Four bearings like this hang the two axles of a light toy car below its chassis plate, which makes 400,000 a year. Taking the axle's centre as datum, the underside of the 1.6 mm plate is 8.3 mm above. A 2.2 × 8 mm tapping screw comes down through the plate and a loose spacer, and is the bearing's only fixing. The spacer is 2 mm thick and 5 mm across, with a 2.4 mm bore and, in its lower face, a recess 3.44 mm across and 1.2 mm deep by which the bearing should hold it during assembly. The axle is 2 mm smooth stainless steel and turns at about 86 rpm without oil. Along it, the neighbouring parts leave 5.4 mm. A wheel held by hand at full motor torque loads the bearing with about 9 N across the axle.

The screw comes from above and the axle runs across it, so the part is a T: a 4.8 mm barrel, 5 mm long, with a 4.4 mm branch rising 6.3 mm to the spacer. The barrel's length leaves 0.4 mm of float between its neighbours.

PA6 runs dry on smooth steel and takes a tapping screw. The bore is 2.2 mm, for easy running, with lead-ins at both ends. Over the 4.4 mm between them, less the mouth of the screw's pilot in the top of the bore, 9 N upward gives about 1.4 MPa, which PA6 bears easily at this speed.

A 3.5 mm spigot, 1.2 mm long, is 0.06 mm tight in the spacer and keeps the two together until the screw is in. The screw's pilot is 1.7 mm. Below plate and spacer the screw ends 1.9 mm above the axle's centre, so it clears the axle by 0.9 mm.

The mould parts on the axle's plane, and two side cores form the bore. The branch has 1° of draft.

CAD program (CadQuery, mm):

```python
"""Sleeve. Three-way sleeve: the axle runs along Y, the screw enters the branch from above."""

import math

import cadquery as cq

DRAFT = 1.0
LEAD_IN = 0.3
SLEEVE_D, SLEEVE_L, SLEEVE_RISE, SLEEVE_BRANCH_D = 4.8, 5, 6.3, 4.4
SLEEVE_BORE, SLEEVE_PILOT = 2.2, 1.7  # running fit on the axle; pilot for a 2.2 tapping screw
SPIGOT_D = 3.5
SPIGOT_L = 1.2


def turned(points):
    """Revolves an outline of (radius, z) about Z."""
    return cq.Workplane("XZ").polyline(points).close().revolve(360, (0, 0), (0, 1))


def sleeve_bore():
    """Along Z, with a lead-in at both ends."""
    r, end = SLEEVE_BORE / 2, SLEEVE_L / 2
    return turned([(0, -end), (r + LEAD_IN, -end), (r, LEAD_IN - end), (r, end - LEAD_IN), (r + LEAD_IN, end), (0, end)])


def sleeve_branch():
    """Drafted branch with the chamfered spigot on top."""
    r, spigot_r, top = SLEEVE_BRANCH_D / 2, SPIGOT_D / 2, SLEEVE_RISE + SPIGOT_L
    root_r = r + SLEEVE_RISE * math.tan(math.radians(DRAFT))
    return turned([
        (0, 0),
        (root_r, 0),
        (r, SLEEVE_RISE),
        (spigot_r, SLEEVE_RISE),
        (spigot_r, top - LEAD_IN / 2),
        (spigot_r - LEAD_IN / 2, top),
        (0, top),
    ])


def sleeve_pilot():
    """From the axle up, with a lead-in at the top."""
    r, top = SLEEVE_PILOT / 2, SLEEVE_RISE + SPIGOT_L
    return turned([(0, 0), (r, 0), (r, top - LEAD_IN), (r + LEAD_IN, top), (0, top)])


bore = sleeve_bore().rotate((0, 0, 0), (1, 0, 0), 90)
sleeve = (
    cq.Workplane("XZ")
    .circle(SLEEVE_D / 2)
    .extrude(SLEEVE_L / 2, both=True)
    .union(sleeve_branch())
    .cut(bore)
    .cut(sleeve_pilot())
)

result = sleeve
```
